A length-setting rail in an exoskeleton's thigh slides in an open channel. Something has to shut that channel on the wearer's side. Measure up from the knee axis and fore and aft from the midline.

- Channel body: 57 mm wide, channel 35 mm, M4 threads at 122 and 204 up, 23 either side.
- Two M3 screws for the outer cover enter from this side at 145, 23 either side.
- A 4 mm pin must stand firmly at 180 on the midline and reach into the rail's slot as its end stop.
- A thigh cuff's bracket lies on the wearer's side, held by two M5 screws at 154, 10 either side.
- The knee drive ends at 112; its lid, bolted to the same channel body, is 6 mm thick. Another bracket comes down to 211.
- The rail pushes toward the wearer with up to 1.2 kN near the upper end.
- Occasional sliding; 200 a year.

This is a plate in bending between two rows of screws 46 mm apart. With the whole 1.2 kN at mid-span the moment is 1.2 × 46 / 4 = 13.8 N m. A strip 22 mm long at the upper end, 6 mm thick, sees 105 MPa, comfortable for 6061-T6. At 4 mm it would see 235 MPa, about the yield point.

Six millimetres also matches the drive's lid and gives the cuff's M5 screws and the stop pin something to hold in.

It is milled from flat bar, 97 by 57 mm, filling the space from 113 to 210. Hard anodising protects the face that the rail rubs. All six cover and channel screws are countersunk, so nothing stands out toward the thigh. A 22 by 26 mm window lightens the lower end, away from the rail at full length.

The model, in FreeCAD:

```python
"""Thigh keeper. X runs up from the knee axis, Y fore and aft from the midline, Z away from the wearer; the face at z = 18 is the wearer's side."""

import FreeCAD as App
import Part
from FreeCAD import Vector


def pairs(xs, y):
    """A point on each side of the middle at every x."""
    return [(x, s * y) for x in xs for s in (1, -1)]


THIGH_MIN = 350
LEAD_IN = 0.4
CLEAR = {3: 3.4, 4: 4.5, 5: 5.5, 6: 6.6, 8: 9}
SUNK_HEAD = 2.24  # ISO 10642, times the thread
DOWEL_D = 4
DRIVE_END = 112
LID_Z = 18
LID_TAIL = 24
TAIL_SCREWS = pairs((76, 102), 23)
SLIDER_HALF = 28.5
KEEPER_T = 6
SLIDE_MOUTH = -140
SLIDE_STOP = -170
SLIDE_SCREWS, LOWER_CUFF_X = {THIGH_MIN: (-146, -228)}, -196
CUFF_PITCH = 20
SEAM = {THIGH_MIN: 128}  # where the sleeve starts, above knee
SLEEVE_SCREW_X = 17


def pad(x0, x1, half, r, z0, z1):
    """A block across the midline, its upright edges rounded by r."""
    block = Part.makeBox(x1 - x0, 2 * half, z1 - z0, Vector(x0, -half, z0))
    upright = [e for e in block.Edges if e.BoundBox.ZLength > (z1 - z0) / 2]
    return block.makeFillet(r, upright)


def holes(points, d, z0, z1):
    return [Part.makeCylinder(d / 2, z1 - z0, Vector(x, y, z0)) for x, y in points]


def seats(points, d, mouth, floor, lead=LEAD_IN):
    """Bores with a 45 degree lead-in at the mouth."""
    bores = []
    for x, y in points:
        cone = Part.makeCone(d / 2 + lead, d / 2, lead, Vector(x, y, mouth))
        bore = Part.makeCylinder(d / 2, floor - mouth - lead, Vector(x, y, mouth + lead))
        bores.append(cone.fuse(bore).removeSplitter())
    return bores


def countersinks(points, thread, mouth, floor):
    return seats(points, CLEAR[thread], mouth, floor, (SUNK_HEAD * thread - CLEAR[thread]) / 2)


def slide_holes(link):
    """Screw places in a slider's walls, from the link's lower joint."""
    return pairs([link + x for x in SLIDE_SCREWS[link]], TAIL_SCREWS[0][1])


def sleeve_screws(link):
    return pairs((SEAM[link] + SLEEVE_SCREW_X,), TAIL_SCREWS[0][1])


def keeper(link, start):
    """Shuts a slider's channel, and carries the stop pin."""
    face = LID_TAIL - KEEPER_T
    plate = pad(start, link + SLIDE_MOUTH, SLIDER_HALF, 3, face, LID_TAIL)
    cuts = countersinks(slide_holes(link), 4, face, LID_TAIL)
    cuts += countersinks(sleeve_screws(link), 3, face, LID_TAIL)
    cuts += seats([(link + SLIDE_STOP, 0)], DOWEL_D, face, LID_TAIL)
    return plate.cut(cuts)


def make_thigh_keeper():
    plate = keeper(THIGH_MIN, DRIVE_END + 1)
    cuts = holes(pairs((THIGH_MIN + LOWER_CUFF_X,), CUFF_PITCH / 2), 5, LID_Z, LID_TAIL)
    cuts.append(pad(DRIVE_END + 10, DRIVE_END + 32, 13, 6, LID_Z, LID_TAIL))
    return plate.cut(cuts).removeSplitter()


result = make_thigh_keeper()
Part.show(result)
```
